A 2.5 kg hand-thrown flying wing, built 120 times a year, needs the middle section of its body, which carries the payload, gives the thrower's fingers a hold near y 331 and takes the belly landing. From the nose tip (x sideways, y aft, z up from the chord plane) it fills the given skin from y 250 to 378 and to x ±125, where side sections are bonded on; the sections before and behind have seats for 6 mm pegs at x ±94, z 5 and x ±98, z 17, a battery tray lies at z −30 with screws at x ±40, y 269, and two hatches end at y 292 and 332 and latch toward each other. It holds a 500 g box of 65 × 65 × 45 mm under a 16 mm strap at y 350, and a 10 g landing brings 245 N up at y 312 and 49 N down from the box.

The section is a thin shell full of internal walls, so I sinter it in PA12: no supports, no mould. The skin is 0.8 mm and the bonded end walls are 1.2 mm.

The landing decides the inside. A 2 mm frame stands at y 312, solid below the bay, on a belly strip 32 mm wide and 1.5 mm thick: 245 / (32 × 2) = 3.8 MPa. That is the squeeze alone. Below the bay's 96 mm opening the frame is a beam 24 mm deep, loaded in the middle. Even without help from the skin and the bay's floor it bends at 245 × (96 / 4 − 32 / 8) / (2 × 24² / 6) = 26 MPa, and sintered PA12 bears about 45. A 1.4 mm keel ties the belly to the bay's floor.

The 39 mm of skin between the hatches stays as a bridge, and both latches catch under its edges. The bay is 74 mm wide with a fence 9 mm high, and the strap passes through eyes in the side fences.

Two finger pockets, 22 mm wide, run from y 313.5 to 348 at their roofs, about the thrower's point. Their rear walls slope at 32°, so they don't scoop soil. The 6 mm pegs stand on 14 mm pads, which spread their load into the thin end walls.

The part in build123d (millimetres):

```python
"""Body middle."""

import math
from functools import cache
from build123d import *

WALL, RIB, FACE = 0.8, 1.0, 1.2  # skin, inner ribs, bonded end walls
RIB_LAND, BOND_LAND = 3.5, 6.5  # left between skin and lightening slots, in ribs and in the stubs' bonded walls
FIT, LEAD_IN = 0.4, 0.5  # play of sintered fits, which scatter by 0.3; chamfer at their mouths
JOINT_X, JOINT_Y = 198, 269  # leading edge at the wing joint
WINGLET_X, TIP_X = 480, 500
SWEEP = 27.5
ROOT_CHORD, TIP_CHORD = 305, 235
ROOT_TWIST, TIP_TWIST = -7, 3  # height of the trailing edge: 2 degrees of washout
EDGE = 0.5  # half thickness of the trailing edge
STATIONS = (0.1, 0.3, 0.55, 0.8)  # shares of the chord at which heights are given
S5020_ABOVE, S5020_BELOW = (5.2, 6.7, 4.6, 1.5), (1.7, 1.7, 1.8, 1.5)  # per cent of the chord
WINGLET_ROWS = [(525, 4, 449, 229, 3, 0.9), (546, 15, 481, 208, 2, 0.85), (563, 37, 550, 146, 0, 0.7), (563, 59, 596, 104, -2, 0.7)]
BODY_ROWS = [
    (0, -2, 590, 0, 21, (39, 58, 52, 32), (32, 49, 44, 27)),
    (25, 4, 590, 0, 20, (36, 55, 51, 32), (30, 46, 42, 26)),
    (48, 18, 574, -1, 5, (32, 50, 47, 29), (27, 39, 36, 22)),
    (66, 48, 557, -2, EDGE, (28, 44, 42, 25), (23, 31, 29, 18)),
    (77, 97, 550, -4, EDGE, (25, 38, 37, 22), (20, 24, 23, 15)),
    (92, 147, 548, -5, EDGE, (22, 33, 31, 18), (16, 18, 18, 12)),
    (114, 187, 550, -7, EDGE, (19, 28, 25, 14), (12, 13, 13, 10)),
    (138, 217, 555, -8, EDGE, (17, 24, 20, 10), (9, 9, 9, 7)),
    (160, 242, 562, -8, EDGE, (16, 22, 17, 7), (7, 7, 7, 6)),
]
FRONT_SPLIT, REAR_SPLIT, STUB_X = 250, 378, 125  # bonded seams of the body's five sections; both spars lie in the tail section
TRAY_Z = -30
PLATE_Z = -18
MAIN_SPAR = (385, 5, 10, 8, 740, 48)  # y, z, outside, inside, length, half the open bay between its sleeves
REAR_SPAR = (470, -1, 6, 4, 600, 46)
BRIDGE_Y, MID_FRAME_Y = 312, 170
LANDING_FRAME = 2  # thickness of the frame under the bridge, where the belly touches down
BAY_WIDTH = 74
BAY_Y = (303, REAR_SPLIT - FACE)
BAY_Z = -20
BAY_FENCE = 9
BAY_STRAP_Y, BAY_EYE = 350, 3  # the strap passes under an eye in each side fence
BAY_WINDOW, BAY_WINDOW_YS = (24, 12), (326, 368)
GRIP_X, GRIP_Y, GRIP_RAMP = (35, 57), (BRIDGE_Y + 1.5, 348), 32  # finger pockets for the launch; their rear slopes out and scoops no soil
FRAMES = {
    MID_FRAME_Y: (48, TRAY_Z, 34, [(68, 3, 13, 19), (17, -38, 12, 4)]),
    FRONT_SPLIT: (48, TRAY_Z, 40, [(72, 6, 14, 24), (110, 4, 8, 12), (19, -38, 12, 4)]),
    BRIDGE_Y: (48, BAY_Z, 42, [(73, 5, 15, 19), (108, 5, 10, 13)]),
    REAR_SPLIT: (46, BAY_Z + BAY_FENCE, 36, [(68, 21, 14, 6), (72, -12, 16, 7), (106, -8, 12, 4)]),
    REAR_SPAR[0]: (46, PLATE_Z, 18, [(64, 12, 11, 4), (68, -11, 15, 3)]),
}
SECTION_PEGS, STUB_PEG = ((94, 5), (98, 17)), (232, 3)  # x, z and y, z; the spars locate the stubs, and this peg their leading edges
PEG, SECTION_PEG, PEG_LENGTH = 4, 6, 5
KEEL = 1.4
SOLE, SOLE_WIDTH, SOLE_Y = 1.5, 32, (190, 420)  # thicker skin where the belly slides
DUCT_Y = 440
DUCT_Z = 0
DUCT = 12
HATCH_FRONT, HATCH_SIDE = 105, ((30, 121), (45, 155), (56, 292))
REAR_HATCH = ((42, 332), (38, 512))  # half width and y at each end
HATCH, LEDGE, LEDGE_THICK = 1.2, 3.5, 1.5
LATCHES = (Location((0, 273, 55.9), (-3.6, 0, 0)), Location((0, 351, 48.7), (-6.3, 0, 180)))  # on the skin, y toward the bridge
TONGUES = (Location((0, HATCH_FRONT, 49), (10.3, 0, 180)), Location((0, REAR_HATCH[1][1], 26.8), (-7, 0, 0)))
BOLT_WIDTH = 8
BOLT_Y = (-6, 19)
BOLT_Z = (-10, -3.5)
BOLT_RAMP_ANGLE = 65
BOLT_PLAY = 0.3
BATTERY, BATTERY_Y = (68, 148, 39), 208  # puts the balance point at y = 331, 26 ahead of the neutral point
STOP_THICK = 3
STOP_REACH = 16
FRONT_STOP, REAR_STOP = (40, 36, BATTERY_Y - BATTERY[1] / 2), (90, 18, BATTERY_Y + BATTERY[1] / 2 + STOP_THICK)  # width, height, y of the wall's back
TRAY_SCREWS = ((14, FRONT_STOP[2] - STOP_REACH), (40, REAR_STOP[2] - STOP_REACH))
STRAP_WIDTH = 16
STRAP = 1.5


def aerofoil_row(x, z, front, chord, twist, share=1):
    return (x, z, front, front + chord, twist, EDGE, *(h * chord * share / 100 for h in S5020_ABOVE + S5020_BELOW))


def wing_row(x):
    f = (x - JOINT_X) / (TIP_X - JOINT_X)
    front = JOINT_Y + (x - JOINT_X) * math.tan(math.radians(SWEEP))
    return aerofoil_row(x, 0, front, ROOT_CHORD + (TIP_CHORD - ROOT_CHORD) * f, ROOT_TWIST + (TIP_TWIST - ROOT_TWIST) * f)


def body_net():
    half = [(x, 0, *edges, *above, *below) for x, *edges, above, below in BODY_ROWS] + [wing_row(x) for x in range(178, 227, 16)]
    return [(-row[0], *row[1:]) for row in half[:0:-1]] + half


def panel_net():
    return [wing_row(JOINT_X - 10 + k * (WINGLET_X - JOINT_X + 20)) for k in (-1, 0, 1, 2)]


def winglet_net():
    rows = [wing_row(WINGLET_X + k * (TIP_X - WINGLET_X)) for k in (-1, 0, 1)] + [aerofoil_row(*row) for row in WINGLET_ROWS]
    return rows + [tuple(2 * b - a for a, b in zip(*rows[-2:]))]


NETS = {"body": body_net(), "panel": panel_net(), "winglet": winglet_net()}


@cache
def row_at(net, t):
    """The section at t, 0 to 1, on the cubic B-spline of the control rows."""
    rows = NETS[net]
    k = min(max(int(t * (len(rows) - 3)), 0), len(rows) - 4)
    u = t * (len(rows) - 3) - k
    weights = ((1 - u) ** 3, 3 * u**3 - 6 * u**2 + 4, 3 * u * (1 + u - u**2) + 1, u**3)
    return [sum(w * v for w, v in zip(weights, column)) / 6 for column in zip(*rows[k:k + 4])]


def crossing(function, low, high):
    """Where a rising function passes zero."""
    for _ in range(30):
        middle = (low + high) / 2
        low, high = (low, middle) if function(middle) > 0 else (middle, high)
    return low


def station(net, x):
    return crossing(lambda t: row_at(net, t)[0] - x, 0, 1)


@cache
def span_way(net, t):
    a, b = row_at(net, t - 1e-5), row_at(net, t + 1e-5)
    return Vector(b[0] - a[0], 0, b[1] - a[1]).normalized()


def skin_point(net, t, q):
    """q runs round the section: -1 under the trailing edge, 0 at the leading edge, 1 on top of the trailing edge."""
    x, z, front, rear, twist, edge, *heights = row_at(net, t)
    s = q * q
    height = twist * s + edge * q * s
    for at, above, below in zip(STATIONS, heights[:4], heights[4:]):
        weight = math.prod((s - other) / (at - other) for other in STATIONS if other != at) * (1 - s) / (1 - at)
        height += weight * ((above - below) / 2 * s / at + ((above + below) / 2 - edge * at**1.5) * q / math.sqrt(at))
    way = span_way(net, t)
    return Vector(x - way.Z * height, front + (rear - front) * s, z + way.X * height)


def section(net, t, depth=0):
    """The outline at t, or the one that lies depth inside the skin and ends where the two walls come together."""
    end = crossing(lambda q: 2 * depth + 1 - (skin_point(net, t, q) - skin_point(net, t, -q)).length, 0.6, 0.99) if depth else 1
    marks = (0.02, 0.045, 0.08, 0.13, 0.2, 0.29, 0.39, 0.5, 0.61, 0.72, 0.82, 0.9, 0.95, 0.98, 1)
    marks = [-m for m in marks[::-1]] + [0, *marks]
    points, way = [], span_way(net, t)
    for q in (m * end for m in marks):
        point = skin_point(net, t, q)
        if depth:
            along = skin_point(net, t + 1e-4, q) - skin_point(net, t - 1e-4, q)
            inward = (skin_point(net, t, q + 1e-4) - point).cross(along).normalized() * depth
            point += inward - along * (inward.dot(way) / along.dot(way))
        points.append(point)
    return Wire([Edge.make_spline(points, parameters=marks), Edge.make_line(points[-1], points[0])])


@cache
def skin(net, depth=0):
    """The solid inside the outer surface, or inside a wall of that depth."""
    count = {"body": 66, "panel": 1, "winglet": 15}[net]
    first, last = (0.012, 0.8) if net == "winglet" and depth else (0, 1)
    return Solid.make_loft([section(net, first + (last - first) * k / count, depth) for k in range(count + 1)], ruled=net == "panel")


def facing(origin, way, x_way=None):
    return Plane(origin, x_dir=x_way, z_dir=way).location


def pairs(points):
    return [(side * x, *rest) for side in (1, -1) for x, *rest in points]


FORE, AFT, OUT, IN, UP, DOWN = (0, -1, 0), (0, 1, 0), (1, 0, 0), (-1, 0, 0), (0, 0, 1), (0, 0, -1)
ON_FLOOR = (Align.CENTER, Align.CENTER, Align.MIN)
FAR = 100  # beyond the skin


def block(xs, ys, zs=(-FAR, FAR), mode=Mode.ADD):
    with Locations(tuple(sum(ends) / 2 for ends in (xs, ys, zs))):
        Box(*(abs(b - a) for a, b in (xs, ys, zs)), mode=mode)


def about(middle, size):
    return (middle - size / 2, middle + size / 2)


def rod(start, way, length, d, mode=Mode.ADD):
    with Locations(facing(start, way)):
        Cylinder(d / 2, length, align=ON_FLOOR, mode=mode)


def bore(start, way, length, d, mode=Mode.ADD):
    """A hole with a lead-in at its mouth."""
    rod(start, way, length, d, mode)
    with Locations(facing(start, way) * Pos(0, 0, -0.1)):
        Cone(d / 2 + LEAD_IN + 0.1, d / 2 - 0.1, LEAD_IN + 0.2, align=ON_FLOOR, mode=mode)


def peg(start, way, d=PEG):
    with Locations(facing(start, way)):
        rod((0, 0, -LEAD_IN), UP, PEG_LENGTH, d)
        with Locations((0, 0, PEG_LENGTH - LEAD_IN)):
            Cone(d / 2, d / 2 - LEAD_IN, LEAD_IN, align=ON_FLOOR)


def frame(y, start, thick):
    """A frame across the body, with the bay and its lightening holes."""
    half, floor, roof, holes = FRAMES[y]
    with BuildSketch(Plane.XZ.offset(-start)) as web:
        Rectangle(2 * JOINT_X, 2 * FAR)
        with Locations((0, (floor + roof) / 2)):
            RectangleRounded(2 * half, roof - floor, 2, mode=Mode.SUBTRACT)
        for x, z, wide, high in pairs(holes):
            with Locations((x, z)):
                Ellipse(wide, high, mode=Mode.SUBTRACT)
    extrude(web.sketch, amount=thick, dir=AFT)


def rib(net, x, thick, slots, land=RIB_LAND):
    """A rib along the chord; slots: the middle and the length of each lightening slot, as shares of the chord."""
    t = station(net, x)
    front, rear = row_at(net, t)[2:4]
    with BuildSketch(Plane.YZ.offset(x)) as web:
        with Locations(((front + rear) / 2, 0)):
            Rectangle(rear - front + 20, 2 * FAR)
        for middle, length in slots:
            with BuildSketch(mode=Mode.SUBTRACT):
                for share in (middle - length / 2, middle + length / 2):
                    top, bottom = (skin_point(net, t, side * math.sqrt(share)) for side in (1, -1))
                    with Locations((top.Y, (top.Z + bottom.Z) / 2)):
                        Circle((top.Z - bottom.Z) / 2 - land)
                make_hull()
    extrude(web.sketch, amount=thick)


def zone(xs, ys, zs=(-FAR, FAR)):
    return Solid.make_box(*(b - a for a, b in (xs, ys, zs)), Plane((xs[0], ys[0], zs[0])))


def hollowed(net, structure, *limits):
    """The skin between limits in x, y and z, hollow but for the structure inside it."""
    room = skin(net, WALL) & zone(*((a - 0.3, b + 0.3) for a, b in limits))
    return (skin(net) & zone(*limits)) - (room - structure)


def hatch_prism(which, grow):
    with BuildSketch(Plane.XY.offset(10)) as plan:
        with BuildLine():
            if which == 0:
                nose = ThreePointArc(pairs(HATCH_SIDE)[3], (0, HATCH_FRONT), HATCH_SIDE[0])
                shoulder = TangentArc(*HATCH_SIDE[:2], tangent=nose % 1)
                side = TangentArc(*HATCH_SIDE[1:], tangent=shoulder % 1)
                mirror([shoulder, side], Plane.YZ)
                Line(*pairs(HATCH_SIDE[2:]))
            else:
                Polyline(*REAR_HATCH, *pairs(REAR_HATCH)[:1:-1], close=True)
        make_face()
        fillet(plan.vertices() if which else plan.vertices().group_by(Axis.Y)[-1], 8 if which else 4)
        if grow:
            offset(amount=grow)
    return Solid.extrude(plan.sketch.face(), (0, 0, FAR))


def lowered(depth):
    return Pos(0, 0, -depth) * skin("body")


@cache
def hatch_rim(which):
    """The ledge that a hatch lies on, with the keepers for its bolt and its tongue."""
    with BuildPart() as rim:
        add(hatch_prism(which, 2.5) - lowered(HATCH + 0.1 + LEDGE_THICK))
        with Locations(LATCHES[which]):
            block(about(0, BOLT_WIDTH + 5), (14, BOLT_Y[1] + 4), (BOLT_Z[1] + BOLT_PLAY, 2))
        with Locations(TONGUES[which]):
            block((-9, 9), (-6, 3.5), (BOLT_Z[1] + BOLT_PLAY, 2))
    return rim.part


@cache
def hatch_recess(which):
    middle, slope = Vector(BOLT_Y[1] - LEDGE + 0.6, BOLT_Z[1] + 1.6), Vector(1.5, 0).rotate(Axis.Z, BOLT_RAMP_ANGLE)
    with BuildPart() as lead_in:  # the keeper's edge is bevelled to suit the bolt's ramp
        with BuildSketch(Plane(LATCHES[which] * Plane.YZ.location)):
            Polygon(middle - slope, middle + slope, middle + (-3, 1.2), align=None)
        extrude(amount=BOLT_WIDTH / 2 + 1, both=True)
    return (hatch_prism(which, FIT) - lowered(HATCH + 0.1)) + hatch_prism(which, -LEDGE) + lead_in.part


def posts(points, top, web=0):
    """web: the length of a rib that braces the post fore and aft."""
    for x, y in points:
        rod((x, y, top), DOWN, 40, 7)
        if web:
            block(about(x, FACE), about(y, web), (top - 40, top))


def pilots(points, top):
    for x, y in points:
        rod((x, y, top), DOWN, 7.7, 2.3)  # for 2.9 tapping screws


def sleeve_d(spar):
    return spar[2] + FIT + 2 * RIB


def stub_wall(x):
    """One of the two walls on which a stub is bonded to the body."""
    rib("body", x, FACE + 0.5, ((0.23, 0.04), (0.41, 0.005), (0.83, 0.03)), BOND_LAND)


def belly(width, ys, depth):
    """What lies within that depth above the belly."""
    return zone(about(0, width), ys, (-FAR, PLATE_Z - 0.5)) - lowered(-depth)


def finger_pockets(wall):
    """The pockets' room, or with a wall round it."""
    (front, rear), roof, depth = GRIP_Y, BAY_Z - FACE, 30
    with BuildSketch(Plane.YZ) as side:
        Polygon((front, roof), (front, roof - depth), (rear + depth / math.tan(math.radians(GRIP_RAMP)), roof - depth), (rear, roof), align=None)
        fillet(side.vertices().group_by(Axis.Y)[-1], 4)
        if wall:
            offset(amount=wall)
    for start in (GRIP_X[0] - wall, -GRIP_X[1] - wall):
        extrude(Pos(start, 0, 0) * side.sketch, amount=GRIP_X[1] - GRIP_X[0] + 2 * wall, dir=OUT)


def payload_bay():
    """A floor with a fence all round; the frame behind it is the rear fence."""
    half, front, top = BAY_WIDTH / 2, BAY_Y[0] - FACE, BAY_Z + BAY_FENCE
    with BuildPart() as bay:
        block(about(0, BAY_WIDTH + 2 * FACE), (front, REAR_SPLIT), (BAY_Z - FACE, top))
        block(about(0, BAY_WIDTH + 2 * BAY_EYE), about(BAY_STRAP_Y, STRAP_WIDTH + 8), (BAY_Z - FACE, top))
        block((-half, half), BAY_Y, (BAY_Z, FAR), Mode.SUBTRACT)
        block((-FAR, FAR), about(BAY_STRAP_Y, STRAP_WIDTH + 1), (BAY_Z, BAY_Z + STRAP + 1), Mode.SUBTRACT)
        with BuildSketch(Plane.XY.offset(BAY_Z)):
            with Locations(pairs([(half / 2, y) for y in BAY_WINDOW_YS])):
                RectangleRounded(*BAY_WINDOW, 5)
        extrude(amount=-FACE, mode=Mode.SUBTRACT)
    return bay.part


def body_section(ys, structure, cuts, hatches):
    """A length of the body between the stubs."""
    with BuildPart() as holes:
        for side in (1, -1):
            rod((side * STUB_X, DUCT_Y, DUCT_Z), (-side, 0, 0), 3, DUCT + 2)
            bore((side * STUB_X, *STUB_PEG), (-side, 0, 0), PEG_LENGTH + 1, PEG + 2 * FIT)
            for spar in (MAIN_SPAR, REAR_SPAR):
                bore((side * spar[5], *spar[:2]), (side, 0, 0), STUB_X, spar[2] + FIT)
        add(cuts)
    with BuildPart() as inside:
        stub_wall(STUB_X - FACE)
        rod((STUB_X, *STUB_PEG), IN, PEG_LENGTH, PEG + 3.5)
        for spar in (MAIN_SPAR, REAR_SPAR):
            rod((spar[5], *spar[:2]), OUT, STUB_X, sleeve_d(spar))
        mirror(about=Plane.YZ)
        add([structure, belly(SOLE_WIDTH, SOLE_Y, SOLE), *map(hatch_rim, hatches)])
    return hollowed("body", inside.part, (-STUB_X, STUB_X), ys) - [holes.part, *map(hatch_recess, hatches)]


with BuildPart() as structure:
    frame(FRONT_SPLIT, FRONT_SPLIT - 1, FACE + 1)
    frame(BRIDGE_Y, BRIDGE_Y - LANDING_FRAME / 2, LANDING_FRAME)
    frame(REAR_SPLIT, REAR_SPLIT - FACE, FACE + 1)
    for end, y, way in zip(SECTION_PEGS, (FRONT_SPLIT, REAR_SPLIT), (AFT, FORE)):
        for x, z in pairs([end]):
            rod((x, y, z), way, 3, 2 * SECTION_PEG + 2)  # pads behind the pegs
    posts(pairs(TRAY_SCREWS[1:]), TRAY_Z, 26)
    block(about(0, KEEL), (FRONT_SPLIT, BAY_Y[0]), (-FAR, TRAY_Z))
    block(about(0, KEEL), (BAY_Y[0], REAR_SPLIT), (-FAR, BAY_Z - FACE / 2))
    add(payload_bay())
    finger_pockets(FACE)
with BuildPart() as cuts:
    pilots(pairs(TRAY_SCREWS[1:]), TRAY_Z)
    finger_pockets(0)
with BuildPart() as pegs:
    for end, y, way in zip(SECTION_PEGS, (FRONT_SPLIT, REAR_SPLIT), (FORE, AFT)):
        for x, z in pairs([end]):
            peg((x, y, z), way, SECTION_PEG)
with BuildPart() as part:
    add(body_section((FRONT_SPLIT, REAR_SPLIT), structure.part, cuts.part, [0, 1]))
    add(pegs.part)

result = part.part
```
